The lifting neck of a robot, an aluminium column of 165 mm diameter with three flats 68 mm from its axis, needs a base that joins it to the lift's carriage; 200 a year. Radii are from the axis, angles are counted from -y toward +x, and the flats face 0, 120 and 240 degrees. The column has M5 threads in its end at radius 73, at 60, 180 and 300 degrees. The carriage below has M5 threads at radius 80, at 0, 120 and 240, and its screws can only be driven from above. A 60 mm fan with holes 50 mm square hangs underneath and blows up the middle. On top stand three lamp holders (M3, radius 52, ±17 across) on the flats' bearings, and two ballasts (M3, radius 54, ±11) at 60 and 300. Their leads pass down through the base at the middle of each holder and ballast, and run from one to the other underneath. Hoses and leads pass at 180 degrees, with a 12 mm hose at (-26, 62). Everything must go through a 176 mm opening. The load is 103 N, plus 5 N m on ramps.

A single flat plate can hold all of this if it is thick enough to thread. It is 8 mm aluminium 5052-H32, cut by laser, then tapped and countersunk. Eight millimetres is twice the diameter of the fan's M4 screws.

The outline follows the column. At each flat an ear 22 mm wide reaches out to radius 86, which passes the 176 mm opening with 2 mm to spare. The ears stand clear of the column, so the carriage screws can be driven from above.

The column's and ballasts' screws come from below and are countersunk, which keeps the underside flat. A 54 mm hole lets the fan's air up, and a 28 mm hole at 180 degrees takes hoses and leads.

Strength is ample. On a ramp an ear sees about 5 / 0.12 + 103 / 3 = 76 N, only 12 mm beyond the flat.

CAD program (FreeCAD, mm):

```python
"""Neck foot. Its underside lies at z = 979, its height above the floor with the neck up."""

import math
import FreeCAD as App
import Part
from FreeCAD import Vector

BAYS = (60, 180, 300)
NECK_R = 82.5
NECK_FLAT = 68
NECK_Z = 987
NECK_LAMPS = (0, 120, 240)
HOLDER_EAR = 17
NECK_TUBE_OUT = 52
BALLAST_SCREW_X = 11
NECK_BALLAST_OUT = 54
EAR_OUT = 80
FOOT_T = 8
CORE_PORT_OUT = 73
VOID_OUT = 52
VOID_HOLE = 28
NECK_LINES = {"overflow": (12, -26, 62)}  # diameter, x, y
CLEAR = {3: 3.4, 4: 4.5, 5: 5.5, 6: 6.6}


def at(bearing, out, z=0, across=0):
    """A place on a bearing."""
    return App.Rotation(Vector(0, 0, 1), bearing).multVec(Vector(across, -out, z))


def four(x, y):
    return [Vector(a * x, b * y, 0) for a in (1, -1) for b in (1, -1)]


def sunk(d, depth):
    """A clearance hole above z = 0, countersunk from below for an ISO 10642 head."""
    head, hole = 1.12 * d, CLEAR[d] / 2
    cone = Part.makeCone(head + 2.5, hole, head - hole + 2.5, Vector(0, 0, -2.5))
    shank = Part.makeCylinder(hole, depth - head + hole, Vector(0, 0, head - hole))
    return cone.fuse(shank)


def holes(d, places):
    """Cutters for through holes in the foot."""
    return [Part.makeCylinder(d / 2, FOOT_T, p + Vector(0, 0, FOOT_Z)) for p in places]


def neck_outline():
    """The neck's section: round, with a flat at each lamp."""
    r = 8  # corner radius
    out = NECK_FLAT - r
    across = math.sqrt((NECK_R - r) ** 2 - out ** 2)
    turn = math.atan2(across, out)
    rim_out, rim_across = NECK_R * math.cos(turn), NECK_R * math.sin(turn)
    mid_out, mid_across = out + r * math.cos(turn / 2), across + r * math.sin(turn / 2)
    edges = []
    for a in NECK_LAMPS:
        flat_start, flat_end = at(a, NECK_FLAT, 0, -across), at(a, NECK_FLAT, 0, across)
        rim_start, rim_end = at(a, rim_out, 0, rim_across), at(a + 120, rim_out, 0, -rim_across)
        edges += [
            Part.Arc(at(a, rim_out, 0, -rim_across), at(a, mid_out, 0, -mid_across), flat_start).toShape(),
            Part.LineSegment(flat_start, flat_end).toShape(),
            Part.Arc(flat_end, at(a, mid_out, 0, mid_across), rim_start).toShape(),
            Part.Arc(rim_start, at(a + 60, NECK_R), rim_end).toShape(),
        ]
    return Part.Face(Part.Wire(edges))


OVERFLOW_WAY = (NECK_LINES["overflow"][0] + 2, [Vector(*NECK_LINES["overflow"][1:], 0)])
NECK_HOLDER_SCREWS = [at(a, NECK_TUBE_OUT, 0, side * HOLDER_EAR) for a in NECK_LAMPS for side in (-1, 1)]
NECK_BALLASTS, MIST_FAN_SCREWS = (BAYS[0], BAYS[2]), four(25, 25)  # a 60 mm fan's pattern
FOOT_Z, CARRIAGE_SCREWS = NECK_Z - FOOT_T, [at(a, EAR_OUT) for a in NECK_LAMPS]

foot = neck_outline().translated(Vector(0, 0, FOOT_Z)).extrude(Vector(0, 0, FOOT_T))

# ears, screwed down from above through the 176 mm opening
ear = Part.makeBox(22, 28, FOOT_T, Vector(-11, -(EAR_OUT - 8) - 14, FOOT_Z))
ear = ear.makeFillet(6, [e for e in ear.Edges if abs(e.Vertexes[0].Z - e.Vertexes[-1].Z) > 1])
foot = foot.multiFuse([ear.rotated(Vector(0, 0, 0), Vector(0, 0, 1), a) for a in NECK_LAMPS]).removeSplitter()

cutters = holes(54, [Vector(0, 0, 0)])
cutters += holes(VOID_HOLE, [at(BAYS[1], VOID_OUT)])
cutters += holes(*OVERFLOW_WAY)
cutters += holes(8, [*[at(a, NECK_TUBE_OUT) for a in NECK_LAMPS], *[at(a, NECK_BALLAST_OUT) for a in NECK_BALLASTS]])
cutters += holes(3, NECK_HOLDER_SCREWS)  # M3
cutters += holes(4, MIST_FAN_SCREWS)  # M4
cutters += holes(CLEAR[5], CARRIAGE_SCREWS)
cutters += [sunk(5, FOOT_T).translated(at(a, CORE_PORT_OUT, FOOT_Z)) for a in BAYS]
cutters += [sunk(3, FOOT_T).translated(at(a, NECK_BALLAST_OUT, FOOT_Z, side * BALLAST_SCREW_X)) for a in NECK_BALLASTS for side in (-1, 1)]

result = foot.cut(cutters).removeSplitter()
Part.show(result)
```
